Where a water pipe meets the side of a coil's header, the header's thin wall can't hold the pipe alone. This part joins the two and strengthens the opening.

- Header: copper tube, 22.2 mm outside, 1.2 mm wall, with a 19.6 mm port.
- Pipe: copper, 22.2 mm outside, square to the header. Its end stops 14 mm from the header's axis.
- Tubes of 9.9 mm enter the header 15.9 mm to either side of the port's centre, about a quarter turn round from it.
- Load: a hose's pull can reach the joint as 15 N·m of bending.
- Water at 27 l/min, rated at 20.7 bar, tested at 31.
- Everything is joined by hand with a torch. The part has to stay put while it is heated.
- Two in each coil, 2,400 a year.

I make it from thick-walled copper tube, 27 mm outside: sawn, then drilled, counterbored and coped in a jig, and tumbled to take off the burrs. Casting or forging tools would be hard to justify for 2,400 simple rings.

The cope has a radius of 11.15 mm, 0.05 mm more than the header's, for the braze. The ring is wider than the header, so its sides reach down the flanks almost to the axis and stiffen the wall that the port has weakened. Round the 19.6 mm passage there is a land of 3.7 mm, three header walls. A pin through both ports locates the saddle for brazing. The round shape stays clear of the neighbouring tubes.

The pipe's socket is 22.3 mm across and 7 mm deep, and the drill's cone at its floor seats the pipe. The ring is thinnest there: 15,000 / 1,033 mm³ is about 15 MPa.

The model, in OpenSCAD:

```openscad
// Saddle. Along x, from the header's axis: coped at one end, a socket at the other.

$fn = 96;

BRAZE_GAP = 0.1;
HEADER_D = 22.2;
SOCKET_D = HEADER_D + BRAZE_GAP;
SOCKET_L = 7;
PORT_D = 19.6;
// from the header's axis
SADDLE_D = 27;
SADDLE_TIP = 1;
SADDLE_FLOOR = 14;
DRILL_POINT = 118; // the cone on which a tube seats in the saddle
SEAT_L = (SOCKET_D - PORT_D) / 2 / tan(DRILL_POINT / 2);

module header() {
    cylinder(d = SOCKET_D, h = 2 * SADDLE_D, center = true);
}

module saddle() {
    difference() {
        rotate([0, 90, 0])
            rotate_extrude()
                polygon([
                    [PORT_D / 2, SADDLE_TIP],
                    [SADDLE_D / 2, SADDLE_TIP],
                    [SADDLE_D / 2, SADDLE_FLOOR + SOCKET_L],
                    [SOCKET_D / 2, SADDLE_FLOOR + SOCKET_L],
                    [SOCKET_D / 2, SADDLE_FLOOR],
                    [PORT_D / 2, SADDLE_FLOOR - SEAT_L]
                ]);
        header();
    }
}

saddle();
```
